A servo tilts a small drone camera through 90°, at a ratio of 1:1, between parallel shafts 18 mm apart. Each shaft gets one gear, so a product takes two and a year takes 100,000.

Both shaft ends are the same: 4 mm round up to the gear's seat, then 2.8 mm long with two flats 3 mm apart, and a hole in the end for a 1.7 x 5 thread-forming screw. Around either shaft there is room to a radius of 11 mm on the side of the other shaft, and straight above and below. On the far side, a wall stands 5.2 mm in front of the camera's axis and a screw boss 6.2 mm behind the servo's.

The servo gives 0.025 N m at most. Backlash shows as a shaking picture; keep it to about 0.1 mm at the teeth. The assembler has to mesh the pair in the right position without measuring. There is no lubrication after assembly.

Equal shafts and a 1:1 ratio allow one gear to serve both places, from one tool. Acetal runs on itself under this light load without further grease.

Module 0.6 with 30 teeth to the full circle gives a 9 mm pitch radius, half the shaft distance. Only 90° is used, which is 7.5 teeth, so the gear is a sector of 11. It passes the wall and the boss through the whole turn; a full wheel would strike them. The tooth force is 25 / 9 = 2.8 N. On a face 2.5 mm wide that bends the tooth with about 5 MPa. The teeth are thinned for 0.1 mm backlash in the pair.

The hub is 6.6 mm across and 4 mm long. Its bore is 2.96 mm across the flats, a light press fit on the shaft's 3 mm, and a 1.2 mm end wall lies under the screw head. Even 0.04 mm play on the flats would let each gear turn 1.7° on its shaft, which is 0.27 mm at the teeth where about 0.1 mm is allowed, and only the screw's grip would hold it. The round of the bore keeps 0.04 mm play, so that only the flats press. A raised pip marks one tooth; the assembler sets it into a fixed gap of the other gear.

The part in build123d (millimetres):

```python
"""Tilt gear. An involute sector, 20 degrees pressure angle; camera and servo carry one each."""

import math
from build123d import *

WALL = 1.2
DRAFT = 1.0
CLEAR_D = 1.9
LEAD_IN = 0.3
PIP_D = 1.2
PIP_H = 0.3
TRUNNION_D, ROUND_PLAY, FLATS, PRESS = 4, 0.04, 3, 0.04  # the bore is free on the shaft's round and presses on its flats
MODULE, GEAR_TEETH, SECTOR, BACKLASH = 0.6, 30, (-9, 1), 0.1  # the sector's first and last tooth
GEAR_W = 2.5
HUB_D = 6.6
HUB_L = 4


def lean(height, angle=DRAFT):
    return abs(height) * math.tan(math.radians(angle))


def polar(r, angle):
    return r * math.cos(math.radians(angle)), r * math.sin(math.radians(angle))


def pin(d, z_root, z_tip, draft=0.0):
    """A boss or a core pin: d at its tip, thicker toward its root."""
    plane, height = Plane((0, 0, z_root), x_dir=(1, 0, 0), z_dir=(0, 0, z_tip - z_root)), abs(z_tip - z_root)
    return Solid.make_cone(d / 2 + lean(height, draft), d / 2, height, plane) if draft else Solid.make_cylinder(d / 2, height, plane)


pitch_r, step, alpha = MODULE * GEAR_TEETH / 2, 360 / GEAR_TEETH, math.radians(20)
base_r, root_r, tip_r = pitch_r * math.cos(alpha), pitch_r - 1.25 * MODULE, pitch_r + MODULE
involute = lambda r: math.degrees(math.tan(math.acos(base_r / r)) - math.acos(base_r / r))
half = lambda r: step / 4 - math.degrees(BACKLASH / 4 / pitch_r) + involute(pitch_r) - involute(r)
radii = [base_r + share * (tip_r - base_r) for share in (0, 0.2, 0.45, 0.72, 1)]
first, last = (SECTOR[0] - 0.5) * step, (SECTOR[1] + 0.5) * step
with BuildPart() as gear:
    with BuildSketch():
        with BuildLine():
            for k in range(SECTOR[0], SECTOR[1] + 1):
                for side in (1, -1):
                    Spline(*[polar(r, k * step + side * half(r)) for r in radii])
                    Line(polar(base_r, k * step + side * half(base_r)), polar(root_r, k * step + side * half(base_r)))
                Line(polar(tip_r, k * step - half(tip_r)), polar(tip_r, k * step + half(tip_r)))
                if k < SECTOR[1]:
                    Line(polar(root_r, k * step + half(base_r)), polar(root_r, (k + 1) * step - half(base_r)))
            Polyline(polar(root_r, SECTOR[1] * step + half(base_r)), polar(root_r, last), polar(HUB_D / 2 - 0.3, last + 30), (0, 0), polar(HUB_D / 2 - 0.3, first - 30),
                     polar(root_r, first), polar(root_r, SECTOR[0] * step - half(base_r)))
        make_face()
    extrude(amount=GEAR_W, dir=(0, 0, 1))
    add(pin(HUB_D, 0, HUB_L))
    with BuildSketch():
        Circle(TRUNNION_D / 2 + ROUND_PLAY / 2)
        Rectangle(FLATS - PRESS, TRUNNION_D + 1, mode=Mode.INTERSECT)
    extrude(amount=HUB_L - WALL, mode=Mode.SUBTRACT)
    chamfer(gear.faces().sort_by(Axis.Z)[0].inner_wires()[0].edges(), LEAD_IN)
    with Locations(polar(root_r - PIP_D, 0)):  # the timing mark: the camera's marked tooth goes into the servo's last gap but one
        add(pin(PIP_D, GEAR_W, GEAR_W + PIP_H, 5))
    add(pin(CLEAR_D, 0, HUB_L), mode=Mode.SUBTRACT)

result = gear.part
```
